This plate closes one end of the welded base of an indoor driverless load carrier. Heights are from the floor, sideways positions from the vehicle's centre line.

- Two side plates, 12 thick with outer faces 1,350 apart, butt against its inner face. Their lower corners are cropped, so their ends meet it only from 72 high; they reach up to 260.
- A horizontal plate, from 237 to 252 high, also butts against it. Two castors load that joint upwards with up to 8.5 kN each, 465 to each side of the centre line.
- Two flat bars for the floor sensors, 50 wide and 10 thick, are welded to its inner face from 22 to 32 high, centred 265 to each side.
- A scanner carrier, 310 x 176, lies on the outer face, centred at 139. It has four 9 mm holes at ±139 sideways and ±57 in height.
- Behind the carrier, four M12 nuts with rod ends stand 12 proud at ±96 and ±57.
- A cable with a 22 mm grommet barb comes through at 192.
- Keep at least 15 above the floor.
- Dusty concrete halls; 60 a year.

The plate must join the sides, support the horizontal plate and give the scanner carrier a flat seat. I laser cut it from 12 mm S235, which welds to the rest of the base and needs no tooling.

It is 1,350 wide, so it covers both side plates' ends. It runs from 22, level with the flat bars' undersides, to 257 high, and the 5 mm above the horizontal plate leaves a ledge for a weld. As a beam between the sides it sees 8.5 kN x 198 mm / 91,500 mm³ = 18 MPa where two of the nuts' holes weaken it, so the thickness serves threads and welding more than strength.

Four M8 threads take the carrier. Four 28 mm holes swallow the M12 nuts, which measure about 21 across corners, and the 12 mm thickness just hides their depth. A 24 mm hole clears the grommet's barb. The lower corners are cropped by 28 x 50. The finished base is powder coated.

The model, in build123d:

```python
"""End plate."""

from build123d import *

def grid(a, b, about=(0, 0)):
    """The four corners of a rectangle, a and b to each side of a point."""
    return [(about[0] + i * a, about[1] + j * b) for i in (-1, 1) for j in (-1, 1)]


BASE_X = 675
BASE_LOW = 22
WALL = 12
END_TOP = 257
CORNER_X, CORNER_Z = 28, 50  # the end plates' cropped lower corners
SCAN_Z = 139
SCAN_SCREWS = grid(139, 57)
SCAN_CABLE_Z = 53
SCAN_CABLE_HOLE = 20
HOOP_R = 96
HOOP_Z = 57


def holes(plane, spots, d, reach=25):
    """Holes that reach so far to both sides of a plane. A hole at a thread's own diameter is tapped."""
    with Locations(plane), Locations(*spots):
        Cylinder(d / 2, 2 * reach, mode=Mode.SUBTRACT)


def mirrored(half):
    """An outline from its right half."""
    return half + [(-a, b) for a, b in reversed(half)]


face = Plane.XZ.shift_origin((0, 0, SCAN_Z))
with BuildPart() as plate:
    with BuildSketch(Plane.XZ):
        Polygon(*mirrored([(BASE_X - CORNER_X, BASE_LOW), (BASE_X, BASE_LOW + CORNER_Z), (BASE_X, END_TOP)]), align=None)
    extrude(amount=WALL)
    holes(face, SCAN_SCREWS, 8)
    holes(face, grid(HOOP_R, HOOP_Z), 28)  # room for the M12 nuts behind the carrier
    holes(face, [(0, SCAN_CABLE_Z)], SCAN_CABLE_HOLE + 4)

result = plate.part
```
